Design the right half of the cover over a leg trainer's drive; the left half will follow its rim on the centre plane. From the crank axis on that plane, x runs toward the user, y up and depth to the right. A 63 mm motor lies along y −46, from x −43 to −128. The gearbox hub tapers from 44 across at depth 16 to 42.6 at 36, round a 16.8 mm shaft. A 32 mm post rises through (−59, −170), leaning 25° toward the user. A power supply, 76.2 × 50.8 and 24 high, with M3 holes 69.85 × 44.45 apart, goes beside an insulated plate at depth 22.5. The rim shares a 19.4 × 22 switch, two 12.2 mm fuse holders, a 10 mm sleeve for the 6.4 mm mains cord and a 7 mm grommet. Cranks sweep at depth 82; fingers need over 25. Inside are 220 V and air up to 50 °C. Yearly need: 3,000.

Live mains parts call for a flame-rated plastic: ABS V0, injection moulded with 2.5 mm walls and 2.5° draft. The flat side lies at depth 56, which leaves 26 for fingers.

The shell locates itself on the machine. A socket slips over the gearbox hub with 0.2 play all round, and a half collar closes round the post. Four bosses with 3.3 mm pilots take the tapping screws from the left half, and a rebate in the rim receives its lip. Where bosses and ribs run into the outer wall, they are cut off halfway through it, so none shows outside. Left whole, the root of the top boss, at (14, 60), would break out through the rounded outer edge by 0.5, and the end of the side wall's stiffening rib at 110° from x, near (−20, 56), would stick out of the top by 6.

The supply stands on four bosses 4.5 high, with cored holes for threaded inserts. Its board then lies at depth 49 and its tallest parts at 25, 2.5 short of the insulated plate. The mains cord is clamped on a saddle, so a pull never reaches the terminals, and ribs guide it on toward the tail. Flats in the sleeve and fuse openings stop them turning.

Warm air leaves through eight slots, 36 × 3, beside the motor, clear of the supply. Cool air enters through slots shared with the left half underneath.

CAD program (FreeCAD, mm):

```python
"""Right housing. Origin, x and y are the brief's; z runs to the left, so depth is -z. The tail is the end toward the user."""

import math
import FreeCAD as App
import Part
from FreeCAD import Vector

TUBE_D = 50
TUBE_Z = 45
SADDLE_T = 3
BEAM_TOP = TUBE_Z + TUBE_D / 2 + SADDLE_T
POST_D = 32
POST_L = 95
POST_LEAN = 25
POST_X = -2
TAPPING_PILOT = 3.3
CRANK_X, CRANK_Z = 57, 243
CASE_HALF = 16
CASE_DRAFT = 2
HUB_R = 22
BODY_OUTLINE = ((92, -101, 8), (54, 86, 42), (-99, 19, 178), (-161, -96, 45), (-82, -113, 115))
CREST_OUTLINE = ((87, -97, 8), (50, 91, 40), (-105, 26, 182), (-171, -89, 49), (-84, -108, 115))
BODY_HALF, BODY_EDGE, CREST_HALF, CREST_EDGE, CREST_BLEND = 56, 5.5, 48, 4.5, 2
HOUSING_WALL, HOUSING_DRAFT, LIP_T, LIP_H, LIP_PLAY = 2.5, 2.5, 1.15, 2, 0.15
HOUSING_SCREWS = ((-69, 1), (-63, -95), (60, -81), (14, 60))
POST_JOINT = -31
SCREW_BOSS_D = 8.4
COLLAR_D, COLLAR_DROP, COLLAR_PLAY = 38, 16, 0.4
SHAFT_HOLE, SOCKET_PLAY, SOCKET_WALL, SOCKET_END = 19, 0.2, 1.6, 29.5
RIB_ANGLES, RIB_T, RIB_H, RIB_END = (50, 110, 150, 192), 1.4, 4, 66
VENT_W, VENT_L, VENT_PITCH, BOTTOM_VENTS = 3, 24, 7, ((68, 4), (150, 4))  # air enters underneath: first slot from the tail corner, and count
SIDE_VENTS_AT, SIDE_VENT_L, SIDE_VENT_COUNT = (-88, -44), 36, 8  # it leaves beside the motor, away from all live parts
SWITCH_UP, FUSES_UP, GROMMET_IN = 77, (41, 57), 54  # from the tail corner
SWITCH_CUT, GROMMET_HOLE, SLEEVE_ANGLE = (19.4, 22), 7, 235
FUSE_PORT, SLEEVE_PORT = (12.2, 11.2), (10, 8.6)  # diameter, and the flats that stop turning
CORD_CLAMP_AT = (-44, -87)
CORD_CLAMP_SPAN = 17
CORD_SQUEEZE = 1
CORD_Y, CORD_Z, CORD_GUIDES, CORD_GUIDE_L = -90, -42, (-5, 28), 8  # the sheathed mains cord's way along the right half
SUPPLY_AT = (10, -54)
SUPPLY_HOLES = (69.85, 44.45)
SUPPLY_BOSS_H = 4.5
SUPPLY_BOSS_D = 7.4
INSERT_D = 4
MAINS_D = 6.4


def tan(degrees):
    return math.tan(math.radians(degrees))


def polar(radius, degrees):
    return radius * math.cos(math.radians(degrees)), radius * math.sin(math.radians(degrees))


def grid(size, centre=(0, 0)):
    return [(centre[0] + i * size[0] / 2, centre[1] + j * size[1] / 2) for i in (-1, 1) for j in (-1, 1)]


def corner_arc(corners, k):
    """Centre of the arc at corner k, and the unit vectors from it to the arc's start, middle and end."""
    here = Vector(*corners[k][:2])
    back, on = ((Vector(*corners[i % len(corners)][:2]) - here).normalize() for i in (k - 1, k + 1))
    inward, half = (back + on).normalize(), math.acos(back.dot(on)) / 2
    centre = here + inward * (corners[k][2] / math.sin(half))
    return centre, [(back * math.cos(half) - inward).normalize(), inward * -1, (on * math.cos(half) - inward).normalize()]


def rounded(corners, inset=0, z=0):
    """A wire at height z through corners (x, y, radius); a convex one may be moved in by inset."""
    spots = []
    for k, corner in enumerate(corners):
        centre, ways = corner_arc(corners, k)
        spots.append([centre + way * (corner[2] - inset) + Vector(0, 0, z) for way in ways])
    edges = []
    for k in range(len(corners)):
        edges.append(Part.Arc(*spots[k]).toShape())
        edges.append(Part.LineSegment(spots[k][2], spots[(k + 1) % len(spots)][0]).toShape())
    return Part.Wire(edges)


def drafted_slab(outline, inset, height):
    """A slab on the parting face, which narrows by the housing's draft."""
    top = rounded(outline, inset + height * tan(HOUSING_DRAFT), height)
    return Part.makeLoft([rounded(outline, inset), top], True, True)


def drafted_block(size, place, z0, z1, draft, angle=0):
    """A rectangular block with that size at z0, which narrows by the draft toward z1."""
    wires = []
    for z, inset in ((z0, 0), (z1, abs(z1 - z0) * tan(draft))):
        x, y = size[0] / 2 - inset, size[1] / 2 - inset
        wires.append(Part.makePolygon([Vector(-x, -y, z), Vector(x, -y, z), Vector(x, y, z), Vector(-x, y, z), Vector(-x, -y, z)]))
    block = Part.makeLoft(wires, True, True)
    return block.rotated(Vector(0, 0, 0), Vector(0, 0, 1), angle).translated(Vector(*place))


def cone(diameter, z0, z1, draft):
    """A round boss or pin with that diameter at z0, which narrows by the draft toward z1."""
    length, base, way = abs(z1 - z0), Vector(0, 0, z0), Vector(0, 0, z1 - z0)
    if draft == 0:
        return Part.makeCylinder(diameter / 2, length, base, way)
    return Part.makeCone(diameter / 2, diameter / 2 - length * tan(draft), length, base, way)


def flatted(diameter, flats, z0, z1):
    """A round neck or hole with a flat on each side of x."""
    neck = Part.makeCylinder(diameter / 2, z1 - z0, Vector(0, 0, z0))
    return neck.common(Part.makeBox(flats, diameter + 1, z1 - z0, Vector(-flats / 2, -(diameter + 1) / 2, z0)))


def facing(point, out):
    """A placement at the point with z outward and x along the wall."""
    return App.Placement(point, App.Rotation(Vector(-out.y, out.x, 0), Vector(0, 0, 1), out, "ZXY"))


def wall_plane(corner, along):
    """A placement on the outside of the housing at the parting, so far from the tail corner toward that corner: x along the wall, z outward."""
    tail = Vector(*BODY_OUTLINE[0][:2])
    way = (Vector(*BODY_OUTLINE[corner][:2]) - tail).normalize()
    return facing(tail + way * along, Vector(way.y, -way.x, 0) * corner)


TAIL, BOTTOM = 1, -1
SWITCH_SEAT, FUSE_SEATS, GROMMET_SEAT = wall_plane(TAIL, SWITCH_UP), [wall_plane(TAIL, up) for up in FUSES_UP], wall_plane(BOTTOM, GROMMET_IN)
SLEEVE_WAY = Vector(*polar(1, SLEEVE_ANGLE))
SLEEVE_SEAT = facing(corner_arc(BODY_OUTLINE, 3)[0] + SLEEVE_WAY * BODY_OUTLINE[3][2], SLEEVE_WAY)
POST_AXIS = (Vector(POST_X - CRANK_X, BEAM_TOP - CRANK_Z, 0), Vector(*polar(1, 90 - POST_LEAN)))
SUPPLY_POSTS = grid(SUPPLY_HOLES, SUPPLY_AT)
INNER_FACE = BODY_HALF - HOUSING_WALL
CORD_CLAMP_POSTS = [(CORD_CLAMP_AT[0], CORD_CLAMP_AT[1] + side * CORD_CLAMP_SPAN / 2) for side in (-1, 1)]
CORD_CLAMP_Z = CORD_Z + (MAINS_D - CORD_SQUEEZE) / 2


def housing_body(inset):
    """Half of the housing as a solid: the flat-sided body and the crest that stands proud round nose and top."""
    slabs = []
    for outline, height, edge in ((BODY_OUTLINE, BODY_HALF, BODY_EDGE), (CREST_OUTLINE, CREST_HALF, CREST_EDGE)):
        slab = drafted_slab(outline, inset, height - inset)
        top_edges = [e for e in slab.Edges if e.CenterOfMass.z > height - inset - 0.01]
        slabs.append(slab.makeFillet(edge - inset, top_edges))
    half = slabs[0].fuse(slabs[1]).removeSplitter()
    if not inset:
        # the edges where the crest meets the body lie on both slabs
        seam = []
        for e in half.Edges:
            middle = Part.Vertex(e.valueAt((e.FirstParameter + e.LastParameter) / 2))
            if all(slab.distToShape(middle)[0] < 0.01 for slab in slabs):
                seam.append(e)
        half = half.makeFillet(CREST_BLEND, seam)
    return half


def housing_skin():
    collar = drafted_slab(BODY_OUTLINE, -COLLAR_DROP, COLLAR_D)
    collar = collar.common(Part.makeCylinder(COLLAR_D / 2, POST_L, *POST_AXIS))
    return housing_body(0).fuse(collar).removeSplitter()


def housing_rim(outer, inner, depth):
    """The band between two insets, from the parting face down to that depth."""
    bands = []
    for inset in (outer, inner):
        body, crest = (Part.Face(rounded(outline, inset, -depth)).extrude(Vector(0, 0, depth)) for outline in (BODY_OUTLINE, CREST_OUTLINE))
        bands.append(body.fuse(crest).removeSplitter())
    return bands[0].cut(bands[1])


KEYED_PORTS = [(SLEEVE_SEAT, SLEEVE_PORT), *((seat, FUSE_PORT) for seat in FUSE_SEATS)]


def housing_ports():
    """The openings in the parting: post, cords, switch, fuses and vents."""
    ports = [Part.makeCylinder((POST_D + COLLAR_PLAY) / 2, POST_L, *POST_AXIS)]
    grommet = Part.makeCylinder(GROMMET_HOLE / 2, 4 * HOUSING_WALL, Vector(0, 0, -2 * HOUSING_WALL))
    ports.append(grommet.transformed(GROMMET_SEAT.toMatrix()))
    for seat, port in KEYED_PORTS:
        ports.append(flatted(*port, -2 * HOUSING_WALL, 2 * HOUSING_WALL).transformed(seat.toMatrix()))
    slots = [(wall_plane(BOTTOM, first + k * VENT_PITCH), (VENT_W, VENT_L)) for first, count in BOTTOM_VENTS for k in range(count)]
    for seat, (width, length) in [(SWITCH_SEAT, SWITCH_CUT), *slots]:
        lean = length / 2 * tan(1)
        points = [Vector(side * (width / 2 + flare), side * y * length / 2, -2 * HOUSING_WALL) for side in (1, -1) for y, flare in ((-1, 0), (0, lean), (1, 0))]
        slot = Part.Face(Part.makePolygon(points + points[:1])).extrude(Vector(0, 0, 4 * HOUSING_WALL))
        ports.append(slot.transformed(seat.toMatrix()))
    return ports


def housing_half():
    """What both halves share: shell, collar, the socket round the gear case's hub, and ribs."""
    socket = 2 * (HUB_R - (SOCKET_END - CASE_HALF) * tan(CASE_DRAFT) + SOCKET_PLAY)
    half = housing_skin().cut(housing_body(HOUSING_WALL))
    # cut off within the wall: the one at 110 degrees would stick out of the top by 6
    ribs = Part.makeCompound([drafted_block((RIB_END - 12, RIB_T), polar(RIB_END / 2, angle), INNER_FACE + 0.5, INNER_FACE - RIB_H, 1, angle) for angle in RIB_ANGLES])
    half = half.fuse(ribs.common(housing_body(HOUSING_WALL / 2))).removeSplitter()
    half = half.fuse(cone(socket + 2 * SOCKET_WALL, SOCKET_END, INNER_FACE + 0.5, -0.6)).removeSplitter()
    half = half.cut(cone(socket, SOCKET_END, INNER_FACE, 0.6))
    return half.cut(Part.makeCylinder(SHAFT_HOLE / 2, BODY_HALF + 1)).removeSplitter()


housing = housing_half().mirror(Vector(0, 0, 0), Vector(0, 0, 1))
housing = housing.cut(housing_rim(HOUSING_WALL - LIP_T - LIP_PLAY, HOUSING_WALL + 0.5, LIP_H + LIP_PLAY))

for places, size, top in (([CORD_CLAMP_AT], (RIB_T, CORD_CLAMP_SPAN - SCREW_BOSS_D / 2), CORD_CLAMP_Z - MAINS_D + CORD_SQUEEZE),  # the clamp's saddle and the cord's guides
                          ([(x, CORD_Y + side * (MAINS_D + RIB_T + 0.4) / 2) for x in CORD_GUIDES for side in (-1, 1)], (CORD_GUIDE_L, RIB_T), CORD_Z + MAINS_D / 2)):
    blocks = [drafted_block(size, place, -INNER_FACE - 0.5, top, 0.6) for place in places]
    housing = housing.fuse(blocks).removeSplitter()

within_wall = housing_body(HOUSING_WALL / 2).mirror(Vector(0, 0, 0), Vector(0, 0, 1))
for places, boss, pilot, draft, top in ((HOUSING_SCREWS, SCREW_BOSS_D, TAPPING_PILOT, 0.5, POST_JOINT), (CORD_CLAMP_POSTS, SCREW_BOSS_D, TAPPING_PILOT, 0.5, CORD_CLAMP_Z),
                                        (SUPPLY_POSTS, SUPPLY_BOSS_D, INSERT_D, 0, SUPPLY_BOSS_H - INNER_FACE)):
    # cut off within the wall: the top one's root would break out through the rounded edge by 0.5
    bosses = Part.makeCompound([cone(boss, top, -INNER_FACE - 0.5, -0.6).translated(Vector(*place)) for place in places])
    housing = housing.fuse(bosses.common(within_wall)).removeSplitter()
    housing = housing.cut([cone(pilot, top, -INNER_FACE - 0.6, draft).translated(Vector(*place)) for place in places])

side_vents = []
x, r = (SIDE_VENT_L - VENT_W) / 2, VENT_W / 2
for k in range(SIDE_VENT_COUNT):
    slot = Part.Wire([
        Part.LineSegment(Vector(-x, -r, 0), Vector(x, -r, 0)).toShape(),
        Part.Arc(Vector(x, -r, 0), Vector(x + r, 0, 0), Vector(x, r, 0)).toShape(),
        Part.LineSegment(Vector(x, r, 0), Vector(-x, r, 0)).toShape(),
        Part.Arc(Vector(-x, r, 0), Vector(-x - r, 0, 0), Vector(-x, -r, 0)).toShape(),
    ])
    vent = Part.Face(slot).extrude(Vector(0, 0, HOUSING_WALL))
    y = SIDE_VENTS_AT[1] + (k - (SIDE_VENT_COUNT - 1) / 2) * VENT_PITCH
    side_vents.append(vent.translated(Vector(SIDE_VENTS_AT[0], y, -BODY_HALF)))
housing = housing.cut(side_vents)
housing = housing.cut(housing_ports()).removeSplitter()

result = housing
Part.show(result)
```
